Hydraulic oil tank for a lift truck, 150 a year. It is filled with 28 litres; the rams take up to 17.5 of them. The pump draws up to 62 l/min and must never suck air. A leak under the oil level is the failure we fear most.

Truck datum: x forward, y left, z up from the floor.
- Shelf below: z = 80. Bulkhead in front: x = 295.
- Room: x from 90, y −607 to −235, z up to 620, but only to 585 between y = −267 and −235. Only the suction connection may go further aft.
- Suction hose: 38 bore, comes along x at y = −385, z = 130; its straight leg spans x = 39 to 88.
- On top: return filter at (160, −330), neck 55.6, pipe reaching 400 down, and filler at (160, −470), neck 35.6. Each has two M5 screws at x ± 36.
- Keep the top and aft face flat from y = −570 to −540.

Mineral oil, warm, with some shaking from the pump.

A leak under the oil starts at a joint, so the tank's own wall has none there: the suction spigot is moulded in one with the wall. Rotation moulding in HDPE does this with a cheap mould, which suits 150 a year; an injection or blow mould would not pay.

The body is 200 × 352 × 500 with 5 mm walls and 20 mm radii, and holds about 32 litres. With 10.5 litres left, the oil stands some 160 mm deep. That is about 100 mm over the suction bore, and above the end of the return pipe.

The spigot is 39 mm outside, 1 mm over the hose's bore, with a bead to hold the hose. It is 48 mm long with a 6 mm root radius, moulded closed, then drilled to 30 mm. That bore also takes a support sleeve, so that the plastic doesn't creep under the clamp.

The ports of 56 and 36 mm and four holes for M5 blind inserts are all in the top, above the oil.

The part in CadQuery (millimetres):

```python
"""Oil tank. The suction spigot is moulded in one with the wall: no screw or gasket lies under the oil."""

import cadquery as cq

PUMP_AT = (-10, -385)
TANK_X, TANK_Y, TANK_Z, TANK_WALL = (95, 295), (-590, -238), (80, 580), 5
FILTER_AT = (160, -330)
FILLER_AT = (160, -470)
SUCTION_AT = (PUMP_AT[1], 130)
SUCTION_D = 38
TANK_SPIGOT_L = 48
TANK_SPIGOT_BORE = 30
TANK_SPIGOT_R = 6
INSERT_D = 7
INSERT_HEAD = 1.5
SMALL_HOLES = [(-36, 0), (36, 0)]  # screws of filter and filler, from the middle of each port


def moved(spots, to):
    return [(u + to[0], v + to[1]) for u, v in spots]


def tank_outlet():
    """Sketch in radius, height; the height runs aft, out of the tank."""
    return cq.Plane(origin=(TANK_X[0], *SUCTION_AT), xDir=(0, 1, 0), normal=(0, 0, 1))


def tank_body(wall):
    r, tip = SUCTION_D / 2 + 0.5, TANK_SPIGOT_L - wall
    bead = [] if wall else [(r, tip - 14), (r + 0.8, tip - 11), (r, tip - 8)]  # DIN 71550
    size = [b - a - 2 * wall for a, b in (TANK_X, TANK_Y, TANK_Z)]
    corner = tuple(a[0] + wall for a in (TANK_X, TANK_Y, TANK_Z))
    tank = (
        cq.Workplane("XY", origin=corner)
        .box(*size, centered=False)
        .edges()
        .fillet(20 - wall)
    )
    profile = (
        cq.Workplane(tank_outlet())
        .moveTo(0, -wall - 1)
        .lineTo(r + 8, -wall - 1)
        .lineTo(r + 8, -wall)
        .lineTo(r + TANK_SPIGOT_R, -wall)
        .tangentArcPoint((r - wall, TANK_SPIGOT_R), relative=False)
    )
    for point in [*bead, (r - wall, TANK_SPIGOT_L - TANK_SPIGOT_R)]:
        profile = profile.lineTo(*point)
    spigot = (
        profile.tangentArcPoint((r - TANK_SPIGOT_R, tip), relative=False)
        .lineTo(0, tip)
        .close()
        .revolve(360, (0, 0), (0, 1))
    )
    return tank.union(spigot)


def tank_insert_seats():
    return [spot for port_at in (FILTER_AT, FILLER_AT) for spot in moved(SMALL_HOLES, port_at)]


# 32 litres, filled with 28; at full lift 10.5 are left, 100 mm over the suction bore
tank = tank_body(0).cut(tank_body(TANK_WALL))
tank = (
    tank.faces(">Z")
    .workplane(origin=(0, 0, TANK_Z[1]))
    .pushPoints([FILTER_AT])
    .hole(56, TANK_WALL)
    .pushPoints([FILLER_AT])
    .hole(36, TANK_WALL)
    # For rivet nuts in a plastic wall, their low heads flush.
    .pushPoints(tank_insert_seats())
    .cskHole(INSERT_D, INSERT_D + 2 * INSERT_HEAD, 90, TANK_WALL)
)
bore = (
    cq.Workplane("YZ", origin=(TANK_X[0] - TANK_SPIGOT_L, *SUCTION_AT))
    .circle(TANK_SPIGOT_BORE / 2)
    .extrude(TANK_SPIGOT_L + TANK_WALL)
)

result = tank.cut(bore)
```
